Please design the top plate of a drone's centre frame, 500 a year. It closes a sandwich. Eight clamp caps stand under it on the 45° diagonals, at radius 95 and 150 mm from the centre. Each takes two M4 screws, 16 mm either side of the diagonal.

In flight each of the four arms pushes inward on the plate with about 2 kN along its diagonal.

A flight controller sits on top at the centre, on a soft pad of 38 x 52 mm that needs full support. Its cables go down to the electronics below. Four groups of plugs stand under the diagonals, between radius 44 and 65 mm, their tops 19 mm below the plate. Service staff want to see them without taking the plate off.

At the clamp caps the cover leaves room to 145 mm from either axis, and to 170 mm from the centre along the diagonals. The bay is closed but can be damp. Every gram counts.

The load lies in the plane of the plate, so thin sheet is enough if it doesn't buckle. I use 2 mm 6061-T6, laser-cut and anodised, at about 0.21 kg.

Each diagonal gets a window, 34 mm along it and 54 mm across, centred at radius 62 mm. It spans radius 45 to 79 mm, so it shows the plugs and passes the controller's cables. The pad's corners stay 13 mm clear of it.

Beside a window at least 63 mm of plate width remains. The arm's push gives 2,000 N / (63 x 2) = 16 MPa. Four M4 screws share it at 500 N each, or about 60 MPa in bearing if friction does nothing.

Buckling sets the limit. I take each diagonal as a strut, 190 mm long between the inner screws and only 63 mm wide all along, so I = 63 x 2³ / 12 = 42 mm⁴. With its ends held from turning it buckles at 4π² x 69,000 x 42 / 190² = 3.2 kN, 1.6 times the push. The ends give a little, but most of the plate is wider than 63 mm. With ends free to turn, the same strut would bear only 0.8 kN, so the screws at both radii must be fitted and tight before flight.

The outline is a square centre with four lobes out to the clamp caps. Between the lobes nothing needs support, so the edges draw in to 94 mm from the centre. Window and outline corners have 8 mm radii.

The part in CadQuery (millimetres):

```python
"""Upper plate."""

import cadquery as cq

DIAGONALS = (225, 315, 45, 135)
CLAMP_R = (95, 150)
PLATE_PITCH = 32
UPPER_T = 2
UPPER_PLAN = [(46, -94), (87, -135), (135, -87), (94, -46), (94, 46), (135, 87), (87, 135), (46, 94)]
WINDOW_R, WINDOW_SIZE = 62, (34, 54)


def both_sides(half):
    """A whole outline from its right half."""
    return half + [(-x, y) for x, y in half[::-1]]


def where(place, *point):
    return (place * cq.Location(point)).toTuple()[0]


SPOKES = [cq.Location((0, 0, 0), (0, 0, 1), a) for a in DIAGONALS]
PLATE_HOLES = [where(spoke, r, y, 0)[:2] for spoke in SPOKES for r in CLAMP_R for y in (-PLATE_PITCH / 2, PLATE_PITCH / 2)]

plate = (
    cq.Workplane("XY")
    .polyline(both_sides(UPPER_PLAN))
    .close()
    .extrude(UPPER_T)
    .polarArray(WINDOW_R, 45, 360, 4)
    .rect(*WINDOW_SIZE)
    .cutBlind(UPPER_T)
    .edges("|Z")
    .fillet(8)
    .faces(">Z")
    .workplane(origin=(0, 0, 0))
    .pushPoints(PLATE_HOLES)
    .hole(4.5)
)

result = plate
```
